Air runs rearward under the work tray of a biosafety cabinet, then up behind a rear baffle to the exhaust filter. Paper towels and wipes get sucked along. Design a screen that stops them.

- Datum: the baffle's front face and the trough's floor. The space is 1,232 mm wide.
- The baffle's foot is a ledge that reaches 24 mm forward, its underside 59.5 mm above the floor. Four M4 studs point down from it, 15 mm forward of the baffle, at 180 and 560 mm either side of the middle.
- The cabinet's back wall is 125.5 mm behind the baffle's face.
- About 0.19 m³/s passes. A wet towel may block the screen; allow for 500 Pa.
- Spilt liquid must run past underneath.
- It comes out forward by hand for cleaning, once the tray is out.
- Wiped with ethanol, and with bleach that is rinsed off.
- One per cabinet, 400 cabinets a year.

An upright screen would be under 60 mm high. I slope it from the ledge down toward the back wall, which makes it 108 mm long and leaves room for 82 mm slots.

There are 74 slots, 12 mm wide at a pitch of 16: too narrow for a wipe to slip through easily, yet open to 0.07 m². The air passes at 0.19 / 0.07 = 2.7 m/s.

The 4 mm webs carry the load if a towel blocks everything. Where a web becomes narrow, 500 Pa gives 0.0005 x 16 x 88.6² / 2 = 31 N mm, and 31 / 1.5 mm³ = 21 MPa, little for 1.5 mm 304.

The lower edge stands 0.7 mm off the floor, so liquid runs under it and towels do not. The sheet is 1,223 mm long, 4.5 mm short of each wall, so it can be tilted out.

The upper flange has 5.5 mm holes for the M4 studs. Repeated slots suit a turret punch; one bend follows, and brushing takes off burrs that would cut a cleaner's hands.

The model, in build123d:

```python
"""Towel catch. Y runs rearward and z up; the baffle's front face is at y = -130, the trough's floor at z = 6.5."""

from itertools import pairwise
from build123d import *

RIGHT = Vector(1, 0, 0)
UP = Vector(0, 0, 1)
DOWN = -UP
CUT = Mode.SUBTRACT
INSIDE = 1232
T = 1.5
WALL = INSIDE / 2
FLOOR = 5
BAFFLE_Y = -130
LEDGE, CATCH_TOE = 24, -40  # the baffle's foot is bent forward under the tray
TRAY_TOP = 80
DISH = 10


def at(x, y, z, way=UP, along=None):
    """A place whose z points the given way."""
    return Location(Plane((x, y, z), x_dir=along, z_dir=way))


LEDGE_Z = TRAY_TOP - DISH - T - 1
CATCH = [(CATCH_TOE, FLOOR + 2 * T + 0.5), (BAFFLE_Y - 1, LEDGE_Z - T), (BAFFLE_Y - LEDGE, LEDGE_Z - T)]
CATCH_SLOPE = (Vector(0, *CATCH[0]) - Vector(0, *CATCH[1])).normalized()
CATCH_STUDS = [at(x, BAFFLE_Y - LEDGE + 9, LEDGE_Z, DOWN) for x in (-560, -180, 180, 560)]


def holes(places, d, depth=5, frame=Pos()):
    with Locations([frame * place for place in places]):
        Hole(d / 2, depth)


def band(points, t, radii=None):
    """The section of a bent sheet: the points follow one face, with the metal on their left; radii are inside."""
    near = [Vector(p) for p in points]
    lefts = [UP.cross(b - a).normalized() for a, b in pairwise(near)]
    far = [p + (u + v) * (t / (1 + u.dot(v))) for p, u, v in zip(near, lefts[:1] + lefts, lefts + lefts[-1:])]
    bends = list(zip(radii or [t] * len(near), (u.cross(v).Z > 0 for u, v in pairwise(lefts))))
    with BuildSketch() as section:
        with BuildLine():
            FilletPolyline(near, radius=[r + t * left for r, left in bends])
            FilletPolyline(far, radius=[r + t * (not left) for r, left in bends])
            Line(near[0], far[0])
            Line(near[-1], far[-1])
        make_face()
    return section.sketch


def folded(points, t, half, radii=None):
    """A sheet bent to a section in y and z, reaching half to each side."""
    with BuildPart() as sheet:
        with BuildSketch(Plane.YZ):
            add(band(points, t, radii))
        extrude(amount=half, both=True)
    return sheet.part


with BuildPart() as catch:
    add(folded(CATCH, T, WALL - 4.5))
    with BuildSketch(Plane(Vector(0, *CATCH[1]) + CATCH_SLOPE * 54, x_dir=RIGHT, z_dir=RIGHT.cross(CATCH_SLOPE))):
        with GridLocations(16, 0, 74, 1):
            SlotOverall(82, 12, rotation=90)
    extrude(amount=-T, mode=CUT)
    holes(CATCH_STUDS, 5.5)

result = catch.part
```
